We need the lower half of a toy robot's right forearm, which traps an elbow and a fist so that both can swivel. Measure from the elbow's swivel axis at the forearm's back face, on the joint with the upper half; the front face is 24.95 mm ahead, and the fist's axis is 3.5 mm inboard. Both stubs have an 8 mm neck and an 11 mm flange that begins 2.8 mm inside its end face, with a rubber ring of 1.5 mm cord to be squeezed to 1.2 mm before it. The upper half has a 3 mm peg, 3 mm long, 12.45 mm ahead and 4.8 mm outboard. Its screw boss, 12.45 mm ahead on the fist's axis, ends in a 4.6 mm spigot, 1 mm long, and takes a 2.6 x 8 mm tapping screw with a 4.9 mm head. A guard fits over the outer face, 12.5 mm outboard, and leaves 10.1 mm below the joint; its lower hook, 6 mm wide, enters 12.45 mm ahead with its outer face 4 mm below the joint and a barb that stands 0.5 mm further down. The arm may be pulled with 90 N. Yearly need: 100,000.

The rings are already on their stubs when these are laid in, so the end walls have to find their way in beside them. I thin each wall to a wedge at the joint, 0.9 mm at its edge and full 1.6 mm less than 2 mm further down, and chamfer it round its 8.2 mm half bore. Without the wedge its edge would land on the rubber.

The rest is a shell of ABS, 10 mm deep with 1.6 mm walls, injection moulded with a straight pull. One screw, 12.45 mm ahead on the fist's axis, closes the forearm. With one screw alone, only the two swivels would keep the halves from turning on each other, so a 5.5 mm boss beside it takes the upper half's peg.

In the outer wall a window 6.1 mm wide and 4.05 mm deep, open at the joint, lets the guard's hook in and gives it an edge to catch. The inboard edge has a small open socket.

CAD program (CadQuery, mm):

```python
"""Forearm bottom right.

It lies in the whole toy's frame: the brief's datum is at (-50.5, -25.05, 59), ahead is -y, outboard is -x and up is +z.
The left-hand piece is drawn first, at +x, and then mirrored.
"""

import math
import cadquery as cq

WALL = 1.6
DRAFT = 1.0
RIB_DRAFT = 0.6
GAP = 0.2  # between faces that move past each other
PEG_D = 3.0
SLIP = 0.08  # play of a peg that locates, or is cemented
BOSS_D = 5.5
CLEAR_D = 2.8
WELL_D = 5.4
TUBE_D = 8.2
SPIGOT_D, SPIGOT_H = 4.6, 1.0
SEAT = SPIGOT_H + WALL  # from the seam to the screw's head
CORD = 1.5
LARGE_RING = 8.0
THRUST = 0.05  # play that a ring takes up
ARM_X, ARM_Z = 50.5, 59.0
ELBOW_Y = -16.0
WRIST_X = 47.0
TOP, FRONT = "z", "y"  # an outline is drawn in (x, y) or (x, z)


def point(view, u, v, height):
    return cq.Vector(*{TOP: (u, v, height), FRONT: (u, height, v)}[view])


def rect(u0, u1, v0, v1):
    return [(u0, v0), (u1, v0), (u1, v1), (u0, v1)]


def heading(a, b):
    length = math.dist(a, b)
    return (b[0] - a[0]) / length, (b[1] - a[1]) / length


def corners(outline):
    return zip(outline[-1:] + outline[:-1], outline, outline[1:] + outline[:1])


def inset(outline, by):
    """The outline moved inward."""
    turn = math.copysign(1, sum(b[0] * c[1] - b[1] * c[0] for _, b, c in corners(outline)))
    moved = []
    for a, b, c in corners(outline):
        p, q = heading(a, b), heading(b, c)
        reach = turn * by / (1 + p[0] * q[0] + p[1] * q[1])
        moved.append((b[0] - reach * (p[1] + q[1]), b[1] + reach * (p[0] + q[0])))
    return moved


def stack(view, outline, levels, wall=0.0):
    """A loft of the outline through levels (height, inset). With a wall: the room inside it."""
    section = [(h, -by) for h, by in levels] + [(levels[-1][0], -99), (levels[0][0], -99)]
    wires = [
        cq.Wire.makePolygon([point(view, u, v, h) for u, v in inset(outline, -by)], close=True)
        for h, by in inset(section, wall)[:-2]
    ]
    return cq.Workplane(obj=cq.Solid.makeLoft(wires, True))


def rod(centre, d, start, end, draft):
    """A round pad, d across at start, that goes down to end."""
    length = start - end
    far_radius = d / 2 - length * math.tan(math.radians(draft))
    return cq.Workplane(obj=cq.Solid.makeCone(d / 2, far_radius, length, cq.Vector(*centre, start), cq.Vector(0, 0, -1)))


ARM_R = 7.0  # half the width of the upper arm
SWIVEL_T = 1.9
STUB_D = LARGE_RING
STUB_FLANGE_D = LARGE_RING + 2 * CORD
ELBOW_FACE = -ARM_R - 0.1
FOREARM_BACK = ELBOW_Y + ELBOW_FACE - SWIVEL_T - THRUST
FOREARM_FRONT, FOREARM_OUT, FOREARM_H = -50.0, 63.0, 10.0
FOREARM_PLAN = [(41.5, FOREARM_BACK), (FOREARM_OUT, FOREARM_BACK), (FOREARM_OUT, -47), (58.5, -47), (58.5, FOREARM_FRONT), (41, FOREARM_FRONT), (38.5, -47), (38.5, -28.5)]
FOREARM_SECTION = [(35, ARM_Z - 3), (42, ARM_Z - FOREARM_H), (70, ARM_Z - FOREARM_H), (70, ARM_Z + FOREARM_H), (42, ARM_Z + FOREARM_H), (35, ARM_Z + 3)]
FOREARM_SCREW, FOREARM_PEG = (WRIST_X, -37.5), (55.3, -37.5)  # the peg clocks the halves
HOOK_Y = -37.5
HOOK_Z = 4.0
HOOK_W = 6.0
LOW, HIGH = 40, 80  # beyond the forearm's bottom and top


def forearm_form(wall=0.0):
    slope = math.tan(math.radians(DRAFT))
    start, end = FOREARM_FRONT - 0.1, FOREARM_BACK + 0.1
    plan = stack(TOP, FOREARM_PLAN, [(LOW, (ARM_Z - LOW) * slope), (ARM_Z, 0), (HIGH, (HIGH - ARM_Z) * slope)], wall)
    section = stack(FRONT, FOREARM_SECTION, [(start, 1.3), (start + 2.5, 0), (end - 2.5, 0), (end, 1.3)], wall)
    return plan.intersect(section)


def make_forearm_bottom_left():
    below_seam = cq.Workplane("XY").box(200, 200, ARM_Z, centered=(True, True, False))
    bottom = forearm_form().intersect(below_seam)

    # Counterbore for the screw's head
    bottom = bottom.cut(rod(FOREARM_SCREW, WELL_D, ARM_Z - SEAT, LOW, -RIB_DRAFT))

    # The room, with the screw's tube and the peg's boss left standing in it
    tube = rod(FOREARM_SCREW, TUBE_D, ARM_Z, LOW, -RIB_DRAFT)
    boss = rod(FOREARM_PEG, BOSS_D, ARM_Z, LOW, -RIB_DRAFT).cut(rod(FOREARM_PEG, PEG_D + 2 * SLIP, ARM_Z, LOW, RIB_DRAFT))
    bottom = bottom.cut(forearm_form(WALL).cut(tube).cut(boss))

    # each end wall is chamfered round its bore, and a wedge at the seam, so that it slides in under the ring
    for x, face, way in ((ARM_X, FOREARM_BACK, -1), (WRIST_X, FOREARM_FRONT, 1)):
        outside, edge, inside = (face + way * depth for depth in (-1, WALL - 0.3, WALL + 0.3))
        bore, reach = (STUB_D + GAP) / 2, STUB_FLANGE_D / 2 + 0.3
        bottom = bottom.cut(
            cq.Workplane("XY", origin=(x, 0, ARM_Z))
            .polyline([(0, outside), (bore, outside), (bore, edge), (bore + 0.6, inside), (0, inside)])
            .close()
            .revolve(360, (0, 0, 0), (0, 1, 0))
        )
        tip, heel = face + way * (WALL - 0.7), face + way * (WALL + 0.2)
        bottom = bottom.cut(
            cq.Workplane("YZ", origin=(x, 0, 0))
            .polyline([(tip, ARM_Z), (heel, ARM_Z - 2), (heel, ARM_Z)])
            .close()
            .extrude(reach, both=True)
        )

    # combining socket
    bottom = bottom.cut(stack(TOP, rect(37, 41, -41, -34), [(ARM_Z, 0), (ARM_Z - 3, 3 * math.tan(math.radians(DRAFT)))]))

    # window for the guard's hooks
    bottom = bottom.cut(
        cq.Workplane("XY", origin=(FOREARM_OUT - 1, HOOK_Y, ARM_Z))
        .rect(4, HOOK_W + 0.1)
        .extrude(-(HOOK_Z + 0.05))
    )

    # Seat for the spigot, and clearance for the screw
    seat = cq.Workplane("XY", origin=(*FOREARM_SCREW, ARM_Z + 1)).circle((SPIGOT_D + 0.1) / 2).extrude(-(SPIGOT_H + 1.1))
    clearance = cq.Workplane("XY", origin=(*FOREARM_SCREW, ARM_Z)).circle(CLEAR_D / 2).extrude(-(SEAT + 0.5))
    return bottom.cut(seat).cut(clearance)


left = make_forearm_bottom_left()

result = left.mirror("YZ")
```
